The lift gearmotor of a transport robot hangs on an upright plate, 120 wide, 115 high and 9.5 thick, which stands on a 3 mm sheet floor. The pinion on one side and the motor's weight on the other rock this plate about its foot with up to 75 N·m. Please design the brace that stops it, one near each edge of the plate, on the pinion's side.

Space is tight there. A bearing pedestal begins 44.9 mm from the plate's face, and the large gear's teeth come down to 92 mm above the floor. It is indoors, in a closed box, and painted. 200 a year.

A thin floor can't hold an upright plate against rocking by itself, so the brace has to spread the moment along the floor. A triangle of 4.76 mm S235 does that. It is laser-cut and fillet-welded along both legs.

The foot is 42 long, nearly all the room before the pedestal. The height is 85, which keeps it under the gear's teeth and still holds the plate over most of its height.

Each brace takes half of the 75 N·m. Across its foot the section modulus is 4.76 × 42² / 6 = 1,400 mm³, so the stress is about 27 MPa, even if the plate itself helps not at all.

Both tips are cut off 10 mm wide. A sharp point would burn away at the end of the weld, just where the weld has most to carry.

The part in build123d (millimetres):

```python
"""Motor gusset."""

from build123d import *

PLATE = 4.76
GUSSET = (42, 85)


def outline(corners, plane=Plane.XY):
    """A closed sketch through (x, y) or (x, y, radius)."""
    with BuildSketch(plane) as sketch:
        Polygon(*[c[:2] for c in corners], align=None)
        for x, y, radius in [c for c in corners if len(c) == 3]:
            fillet(sketch.vertices().sort_by_distance((x, y, 0))[0], radius)
    return sketch.sketch


def upright(corners, t):
    extrude(outline(corners), amount=t / 2, both=True)


with BuildPart() as gusset:
    upright([(0, 0), (GUSSET[0], 0), (GUSSET[0], 10), (10, GUSSET[1]), (0, GUSSET[1])], PLATE)

result = gusset.part
```
